This is the soft body of a walking robot's leg, 100 a year, for dry floors. Its 13 mm round root sits in a 13.2 mm socket, centred 50 mm above the floor and pointing 25 degrees down; the next legs stand 60 degrees to either side. It must enclose a ready-made skeleton. At the root is an insert with perforated wings, 10 mm across and 1.4 mm thick. Its keyed plug stands 3.5 mm out of the leg's back face, and a screw holds it to the robot's hub; that face rests on the socket's floor, 3 mm behind the root's centre. From the insert run a flat spring 4 mm wide and, below that, a 1.25 mm tube for a pull cord, both shaped to suit the leg. They end in a button of 3.8 mm diameter and 4.5 mm length near the foot. The cord's 1.6 mm knot has to be drawn in from the foot's end. The foot carries up to 0.52 N, and the cord curls it through 90 degrees, after which the leg must spring back.

A body that bends along its whole length and returns by itself calls for rubber. This one is silicone of 50 Shore A, cast cold round the skeleton in a split mould. It doesn't bond to the pieces inside, but flows through the pores in the insert's wings and locks there.

The leg runs out nearly level, then turns down like a knee, and its foot stands 48 mm beyond the root. The path is 89 mm long, where a straight slope would be about 68. The button sits 79 mm along, so the curl spreads over some 72 mm. To the spring's formed shape it adds, on average, only as much bending as takes a straight strip to a mild radius of about 46 mm.

It is about 10.5 mm thick for most of its length and tapers to a 5.5 mm round foot. Where it bends, that leaves 1.4 to 1.8 mm of silicone under the tube and puts the cord about 3.5 mm below the spring for leverage. A core pin leaves a 1.8 mm passage from button to foot for the knot.

CAD program (CadQuery, mm):

```python
"""Rear leg. The origin is the root's centre and x runs out along the root, so the leg is drawn tilted: fitted, x points 25 degrees below level."""

import math
import cadquery as cq

LEAD_IN = 0.3
CLEARANCE = 41  # floor of the hub above the ground
ROOT_Z = 9
ROOT_PITCH = 25
ROOT_D = 13
ROOT_BACK = 3  # the leg's back face lies this far behind the root's centre
PLUG_L = 3.5
PLUG_R = 2.2
PLUG_NOSE_R = 1.6
BLADE_L, WING_SPAN, WING_T, WING_L, PORE_D = 4, 10, 1.4, 4.4, 1.4
LEGS = {
    "rear": dict(rows=[(12, 2, 4.5, 11.5), (21, 5.5, 10.5, 10.5), (33, 5.5, 12.5, 10.5), (43, 3.5, 9.5, 10.5), (52, -0.5, 0.5, 10.5), (58.5, -5.5, -10, 8.5)],
                 foot=(63.5, -10.5, 5.5), bends=(25, 35, 44, 52, 62), anchor=79),
    "left rear": dict(rows=[(13, -3, 4.5, 11.5), (23, -8, 10, 10), (34, -11.5, 12, 9), (43.5, -12.5, 9.5, 9), (57, -11.5, 0.5, 9), (68, -10.5, -7.5, 9)],
                      foot=(77.5, -10, 8), bends=(27, 35, 43, 53), anchor=84),
    "left front": dict(rows=[(16, -5.5, 1, 11.5), (27.5, -11.5, -1, 10), (41.5, -18, -6, 8), (56.5, -25, -11, 6)],
                       foot=(74, -31.5, 4.5), bends=(20, 32, 48), anchor=69),
    "front": dict(rows=[(12, -2, -0.5, 10.5), (21, -2.5, -2, 8.5), (30, -5, -3.5, 8), (36.5, -3, -5.5, 8), (42.5, 5, -7.5, 8.5), (46.5, 13.5, -10.5, 11),
                        (49.5, 21.5, -13.5, 12), (55, 27.5, -17, 8.5)],
                  foot=(62, 33, 7.5), bends=(19, 32, 40, 49, 57), anchor=82, waists=(19,)),
    "right front": dict(rows=[(14, -0.5, -1.5, 13), (25.5, 0, -4.5, 13.5), (38.5, 2.5, -7, 12.5), (49, 3.5, -10.5, 9), (58.5, 4.5, -14.5, 9.5)],
                        foot=(69, 5.5, 9.5), bends=(24, 36, 51), anchor=68, waists=(51,)),
}
LEG_NECK, LEG_STEP = 4, 2.5  # straight length at the root; distance between sections
BACKBONE_T, BACKBONE_W, BACKBONE_ROOT_W, BACKBONE_END_W, BACKBONE_BEND_R = 0.2, 4, 3, 2, 10
BACKBONE_RISE = 0.7
BACKBONE_SEAT = 4
FIRST_BEND = 7.5
TENDON_BORE = 0.8
TENDON_DROP = 3.5
COIL_WIRE = 0.2
SLEEVE_T = 0.025
LINER_SEAT = 6.5
LINER_BEND_R = 8
LINER_COVER = 1.8
WAIST_COVER = 0.5  # at a waist the liner lies so much nearer the backbone, so that the curl doesn't gather there
ANCHOR_D = 3.8
ANCHOR_L = 4.5
ANCHOR_SEAT = 3
ANCHOR_DROP = 0.6
ANCHOR_RUN = 6
KNOT_WAY_D = 1.8
BACKBONE_MID_R = BACKBONE_BEND_R + BACKBONE_T / 2
LINER_D = TENDON_BORE + 2 * (COIL_WIRE + SLEEVE_T)
PLUG_END = -ROOT_BACK - PLUG_L
Y_DIR = cq.Vector(0, 1, 0)


def smooth(rows, run):
    """A smooth curve through the rows, as a function of the distance along them."""
    rates = [[(v - u) / (t - s) for u, v in zip(a, b)] for a, b, s, t in zip(rows, rows[1:], run, run[1:])]
    steps = [t - s for s, t in zip(run, run[1:])]
    inner = [[(p * k + q * h) / (h + k) for p, q in zip(a, b)] for a, b, h, k in zip(rates, rates[1:], steps, steps[1:])]
    slopes = [rates[0], *inner, rates[-1]]

    def row_at(s):
        i = min(max(sum(r <= s for r in run) - 1, 0), len(steps) - 1)
        t, h = (s - run[i]) / steps[i], steps[i]
        return [(1 + 2 * t) * (1 - t) ** 2 * a + t * (1 - t) ** 2 * h * p + t * t * (3 - 2 * t) * b + t * t * (t - 1) * h * q
                for a, b, p, q in zip(rows[i], rows[i + 1], slopes[i], slopes[i + 1])]

    return row_at


def running_total(steps):
    totals = [0]
    for step in steps:
        totals.append(totals[-1] + step)
    return totals


def distances(points):
    return running_total(math.dist(a, b) for a, b in zip(points, points[1:]))


def rounded_path(points, radius):
    """A wire along the points, its corners rounded to this radius."""
    edges, start = [], points[0]
    for a, corner, b in zip(points, points[1:], points[2:]):
        back, ahead = (a - corner).normalized(), (b - corner).normalized()
        reach = radius / math.tan(back.getAngle(ahead) / 2)
        arc_start, arc_end = corner + back * reach, corner + ahead * reach
        edges.append(cq.Edge.makeLine(start, arc_start))
        edges.append(cq.Edge.makeTangentArc(arc_start, corner - arc_start, arc_end))
        start = arc_end
    edges.append(cq.Edge.makeLine(start, points[-1]))
    return cq.Wire.assembleEdges(edges)


def spine(kind):
    """A leg's length, and a function that gives the plane and the diameter of its section anywhere along it."""
    x, y, d = LEGS[kind]["foot"]
    pitch = math.radians(ROOT_PITCH)
    z = (d / 2 - CLEARANCE - ROOT_Z + x * math.sin(pitch)) / math.cos(pitch)
    rows = [(0, 0, 0, ROOT_D), (LEG_NECK, 0, 0, ROOT_D - 0.2), *LEGS[kind]["rows"], (x, y, z, d)]
    run = distances([row[:3] for row in rows])
    row_at = smooth(rows, run)

    def section(s):
        *at, diameter = row_at(s)
        reach = min(LEG_STEP, s + 0.01, run[-1] - s + 0.01)
        ahead = cq.Vector(*row_at(s + reach)[:3]) - cq.Vector(*row_at(s - reach)[:3])
        return cq.Plane(cq.Vector(*at), ahead.cross(Y_DIR), ahead), diameter

    return run[-1], section


def leg_skin(kind):
    length, section = spine(kind)
    count = round(length / LEG_STEP)
    (root, _), (foot, foot_d) = section(0), section(length)
    rings = []
    for back in (ROOT_BACK, ROOT_BACK / 2):  # the root is a slice of a ball
        rings.append(cq.Workplane(root).workplane(offset=-back).circle(math.sqrt(ROOT_D ** 2 / 4 - back ** 2)).val())
    for i in range(count + 1):
        plane, diameter = section(length * i / count)
        rings.append(cq.Workplane(plane).circle(diameter / 2).val())
    for angle in map(math.radians, (25, 48, 68, 85)):  # the round foot
        rings.append(cq.Workplane(foot).workplane(offset=foot_d / 2 * math.sin(angle)).circle(foot_d / 2 * math.cos(angle)).val())
    return cq.Workplane(obj=cq.Solid.makeLoft(rings))


def anchor_place(kind):
    """The anchor button lies in the leg's middle and points to the foot: z runs that way, x is up."""
    length, section = spine(kind)
    at = section(LEGS[kind]["anchor"])[0].origin
    ahead = section(length)[0].origin - at
    return cq.Plane(at, ahead.cross(Y_DIR), ahead)


def corners_along(kind, seat, at_root, at_bend, at_anchor):
    """A run from a seat in the root insert to the anchor button. It lies so far over the leg's middle at the root,
    at a bend (by its place and the leg's diameter there) and at the anchor."""
    section = spine(kind)[1]
    sections = [(s, *section(s)) for s in LEGS[kind]["bends"]]
    return [cq.Vector(BLADE_L - seat, 0, at_root), cq.Vector(FIRST_BEND, 0, at_root),
            *[plane.origin + plane.xDir * at_bend(s, d) for s, plane, d in sections],
            *[anchor_place(kind).toWorldCoords((at_anchor, 0, z)) for z in (-ANCHOR_RUN, 0)]]


def backbone_corners(kind):
    return corners_along(kind, BACKBONE_SEAT, 0, lambda s, d: BACKBONE_RISE, BACKBONE_RISE)


def liner_corners(kind):
    waists = LEGS[kind].get("waists", ())
    return corners_along(kind, LINER_SEAT, -TENDON_DROP, lambda s, d: LINER_COVER + WAIST_COVER * (s in waists) + (LINER_D - d) / 2, -ANCHOR_DROP)


def backbone_flat(kind):
    """The backbone laid flat, u along its side view and v across: its outline, and for each bend its u and its angle upward."""
    corners = backbone_corners(kind)
    steps = [b - a for a, b in zip(corners, corners[1:])]
    slopes = [math.atan2(step.z, step.x) for step in steps]
    turns = [0, *(b - a for a, b in zip(slopes, slopes[1:])), 0]
    saved = [BACKBONE_MID_R * (math.tan(abs(t) / 2) - abs(t) / 2) for t in turns]
    us = running_total(math.hypot(step.x, step.z) - a - b for step, a, b in zip(steps, saved, saved[1:]))
    middle = [cq.Vector(u, corner.y, 0) for u, corner in zip(us, corners)]
    aheads = [(b - a).normalized() for a, b in zip(middle, middle[1:])]
    lefts = [cq.Vector(-ahead.y, ahead.x, 0) for ahead in aheads]
    mitres = [(a + b) * (1 / (1 + a.dot(b))) for a, b in zip([lefts[0], *lefts], [*lefts, lefts[-1]])]
    widths = [BACKBONE_ROOT_W] * 2 + [BACKBONE_W] * len(LEGS[kind]["bends"]) + [BACKBONE_END_W] * 2
    left, right = ([p + mitre * (side * w / 2) for p, mitre, w in zip(middle, mitres, widths)] for side in (1, -1))
    return [*right, *left[::-1]], [(u, math.degrees(t)) for u, t in zip(us[1:-1], turns[1:-1])]


def insert_body():
    """The root insert without its bores."""
    # the keyed section: round the screw, with a nose round the tendon
    sin = (PLUG_R - PLUG_NOSE_R) / TENDON_DROP
    cos = math.sqrt(1 - sin * sin)
    nose_y = -TENDON_DROP - PLUG_NOSE_R * sin
    plug = (
        cq.Workplane("YZ", origin=(PLUG_END, 0, 0))
        .moveTo(PLUG_R * cos, -PLUG_R * sin)
        .threePointArc((0, PLUG_R), (-PLUG_R * cos, -PLUG_R * sin))
        .lineTo(-PLUG_NOSE_R * cos, nose_y)
        .threePointArc((0, -TENDON_DROP - PLUG_NOSE_R), (PLUG_NOSE_R * cos, nose_y))
        .close()
        .extrude(BLADE_L - PLUG_END)
        .faces("<X").edges().chamfer(LEAD_IN)
    )
    wings = (  # two wings with pores, through which the silicone locks
        cq.Workplane("XY")
        .box(WING_L, WING_SPAN, WING_T)
        .edges("|Z").fillet(1)
        .faces(">Z").workplane(origin=(0, 0, 0))
        .rarray(1, (WING_SPAN + 2 * PLUG_R) / 2 - 0.4, 1, 2)
        .hole(PORE_D)
    )
    return plug.union(wings)


def anchor_body(kind):
    """The anchor button without its bores."""
    return cq.Workplane(anchor_place(kind)).workplane(offset=-ANCHOR_SEAT).circle(ANCHOR_D / 2).extrude(ANCHOR_L)


def backbone(kind):
    """A sheet bent to the leg's side view, and trimmed to the strip's outline."""
    corners, (outline, bends) = backbone_corners(kind), backbone_flat(kind)
    side_view = [cq.Vector(p.x, 0, p.z) for p in (*corners[:-1], anchor_place(kind).toWorldCoords((BACKBONE_RISE, 0, 10)))]
    chord = side_view[-1] - side_view[0]
    top_view = cq.Plane(cq.Vector(0, 0, 0), chord, chord.cross(Y_DIR))
    edge, stations = [], [u + share * BACKBONE_MID_R * math.radians(angle) for u, angle in bends if abs(angle) > 10 for share in (-0.5, -0.25, 0, 0.25, 0.5)]
    for a, b in zip(outline, [*outline[1:], outline[0]]):
        crossings = sorted((u - a.x) / (b.x - a.x) for u in stations if min(a.x, b.x) + 0.3 < u < max(a.x, b.x) - 0.3)
        edge += [a + (b - a) * t for t in (0, *crossings)]
    path = rounded_path(side_view, BACKBONE_MID_R)
    length = path.Length()
    trim = (
        cq.Workplane(top_view)
        .polyline([(path.positionAt(p.x / length).dot(top_view.xDir) + (0 if p.x else -1), p.y) for p in edge])
        .close()
        .extrude(50, both=True)
    )
    return (
        cq.Workplane("YZ", origin=(corners[0].x, 0, 0))
        .rect(100, BACKBONE_T)
        .sweep(path, transition="transformed")
        .intersect(trim)
        .cut(cq.Workplane(anchor_place(kind)).box(10, 10, 5, centered=(True, True, False)))
    )


def liner(kind):
    """From the seat in the root insert to the seat in the anchor button."""
    corners = liner_corners(kind)
    path = rounded_path(corners, LINER_BEND_R)
    return cq.Workplane("YZ", origin=corners[0].toTuple()).circle(LINER_D / 2).sweep(path, transition="transformed")


def core_pin(kind, length):
    """It holds the anchor button in the mould, and leaves the knot's way to the foot's tip."""
    return cq.Workplane(anchor_place(kind)).center(-ANCHOR_DROP, 0).circle(KNOT_WAY_D / 2).extrude(length)


def foot_reach(kind):
    """From the anchor button to the foot's tip."""
    length, section = spine(kind)
    foot, diameter = section(length)
    return (foot.origin - anchor_place(kind).origin).Length + diameter / 2


def leg_skeleton(kind, pin_out=1):
    """All that the silicone is cast round: root insert, backbone, liner, anchor button, and the core pin, which stands so far out of the foot."""
    return (
        insert_body()
        .union(backbone(kind))
        .union(liner(kind))
        .union(anchor_body(kind))
        .union(core_pin(kind, foot_reach(kind) + pin_out))
    )


kind = "rear"

result = leg_skin(kind).cut(leg_skeleton(kind))
```
